A miniature circuit breaker trips on short circuit when a coil pulls a steel plunger up to a fixed core. Design the part that leads the magnetic flux round the outside of the coil. We need 2,000,000 a year.

Heights are in mm from the case floor, distances from the coil's axis.

- Coil: 3.6 turns, 12.4 outside, height 2.6 to 16.3. At 630 A it must pull a 4.5 plunger across a 3 gap.
- The resting plunger stands at height 0.9 to 8.1.
- The core's shoulder, 6.4 across, bears upward at 16.8. Its 3.9 spigot is riveted over above the part.
- The plunger's plastic tube, 6.6 at its widest, is pushed in from below once coil and yoke are together.
- Live copper tabs for both coil ends stop 6.1 behind the axis, at heights 1.1 to 2.6 and 16.3 to 17.5.
- Case slots 1.6 wide, centred 7.6 ahead of the axis, take the part's edges. Their floors are 10.1 apart.
- A moving lever comes down to 19.0.

Flux has to return from the core to the plunger's lower end, so the yoke is a U round the coil. Steel DC01 is magnetically soft and bends well. The part is pierced and bent in a progressive die, then zinc plated.

- **Section:** the strip is 10 x 1.2 = 12 mm². At 630 A the gap holds about μ₀ x 3.6 x 630 / 0.003 = 0.95 T over the plunger's 15.9 mm². Leakage aside, that makes 0.95 x 15.9 / 12 = 1.3 T in the web, or 1.8 T at the current's crest, still short of saturation at about 2.1 T.
- **Arms:** they stand 14.7 mm apart inside, which leaves 0.5 mm above and below the coil. The web clears it by 0.8 mm.
- **Holes:** the lower one is 6.7 mm, so that the tube's 6.6 mm end can pass. The upper one is 4 mm. It takes the spigot and leaves a ledge for the core's shoulder.
- **Open side:** it faces the coil's ends. The arms stop 1.5 mm from the live tabs, since touching both would bypass the coil.

The part in build123d (millimetres):

```python
"""Yoke.

X runs ahead, with the coil's axis at 40.5. Y runs up, with the case floor at -19.5.
"""

from build123d import *

COIL_AT = (40.5, -15.5)
YOKE_T, YOKE_W, YOKE_R, YOKE_END, YOKE_X, YOKE_Y = 1.2, 10, 0.6, 35.9, 48.1, (-18, -2.1)
YOKE = [(YOKE_END, YOKE_Y[0]), (YOKE_X, YOKE_Y[0]), (YOKE_X, YOKE_Y[1]), (YOKE_END, YOKE_Y[1])]
TUBE_D = 6.6
SPIGOT_D = 4


def strip(path, thickness, width, radius):
    """Strip of one width, bent along its middle line."""
    with BuildPart() as part:
        with BuildLine() as line:
            FilletPolyline(path, radius=radius + thickness / 2)
        with BuildSketch(Plane(path[0], x_dir=(0, 0, 1), z_dir=Vector(path[1]) - Vector(path[0]))):
            Rectangle(width, thickness)
        sweep(path=line.wire())
    return part.part


with BuildPart() as yoke:
    add(strip(YOKE, YOKE_T, YOKE_W, YOKE_R))
    for y, d in zip(YOKE_Y, (TUBE_D + 0.1, SPIGOT_D)):
        with Locations(Pos(COIL_AT[0], y) * Rot(X=90)):
            Cylinder(d / 2, 2 * YOKE_T, mode=Mode.SUBTRACT)

result = yoke.part
```
